- First reduction gear of a side brush drive; it turns freely on a fixed 2 mm steel pin.
- Input: a 12-tooth acetal motor pinion, module 0.5, profile shift +0.3, 13 mm away.
- Output: a 46-tooth acetal wheel, module 0.5, shift −0.3, 3.8 wide, 14.5 mm away on the next pin.
- Heights from the case floor: room 9.2 mm to the cover; motor pinion at 4.8 to 9.0; output wheel at 0.3 to 4.1.
- Above that wheel, on the same pin, turns a pinion of 3.6 mm radius. Keep clear of it.
- Jammed brush: 0.012 N m at this gear. Running speed: 2,500 rpm.
- Greased, closed case. Two per robot, 600,000 a year.

The centre distances settle the teeth: 2 × 13/0.5 − 12 = 40 on the wheel, and 2 × 14.5/0.5 − 46 = 12 on the pinion. Both are one moulding, so nothing has to be pressed together.

PA6 is chosen because both neighbours are acetal, and unlike plastics wear each other less. In a jam the pinion's teeth carry 0.012/0.003 = 4 N, about 7 MPa at the root.

Twelve teeth would be undercut, so the pinion is shifted +0.3 and the wheel −0.3, which matches the neighbours and keeps the distances. The wheel's tips, at 10.3 mm radius, pass the next pinion with 0.55 mm.

The wheel is 3.8 mm wide and the whole gear 8.6 mm long, with 0.6 mm of end play. A 2 mm deep recess between hub and rim evens out the walls, so the rim shrinks round. The gate sits in a notch 0.6 mm deep in the hub, where its stub can't rub on the cover. The bore is 2.1 mm.

The part in CadQuery (millimetres):

```python
"""Side first gear, drawn upside down: z 0 is the wheel's face under the cover, 8.9 mm above the case floor, and +z points down to that floor."""

import math
import cadquery as cq

GATE_NOTCH = 0.6                # in a gear's hub: it keeps the gate's vestige under the running face
SIDE_STAGES = [(0.5, 12, 40), (0.5, 12, 46), (0.5, 12, 52)]


def sin(a): return math.sin(math.radians(a))


def cos(a): return math.cos(math.radians(a))


def tan(a): return math.tan(math.radians(a))


def polar(r, a):
    return r * cos(a), r * sin(a)


def gear(module, teeth, shift, a, b):
    """An involute spur gear of 20 degrees, with a tooth on +x and 0.16 module of backlash in a pair."""
    pitch = module * teeth / 2
    base, root, tip = pitch * cos(20), pitch - (1.25 - shift) * module, pitch + (0.95 + shift) * module
    involute = lambda r: math.tan(math.acos(base / r)) - math.acos(base / r)
    half = lambda r: math.degrees((math.pi / 2 + 2 * shift * tan(20) - 0.08) / teeth + involute(pitch) - involute(max(r, base)))
    step = 360 / teeth
    outline = cq.Workplane("XY", origin=(0, 0, a)).moveTo(*polar(root, -half(root)))
    for k in range(teeth):
        up, down = ([polar(r, k * step + s * half(r)) for r in (root, (root + tip) / 2, tip)] for s in (-1, 1))
        if k:
            outline = outline.lineTo(*up[0])
        outline = outline.threePointArc(up[1], up[2]).lineTo(*down[2]).threePointArc(down[1], down[0])
    return outline.close().extrude(b - a)


def dish(module, teeth, hub, depth):
    """Cores a wheel between hub and rim."""
    return cq.Workplane("XY").circle((module * (teeth - 3.1) - 2.6) / 2).circle(hub / 2).extrude(depth)


wheel = SIDE_STAGES[0][::2]
small = (*SIDE_STAGES[1][:2], 0.3)
length = 8.6

notch = cq.Workplane("XY").center(2, 0).rect(4, 2.4).extrude(GATE_NOTCH, taper=10)
bore = cq.Workplane("XY").circle(2.1 / 2).extrude(length)

result = (
    gear(*wheel, -0.3, 0, 3.8)
    .union(gear(*small, 3.8, length))
    .cut(dish(*wheel, 6, 2))
    .cut(notch)
    .cut(bore)
)
```
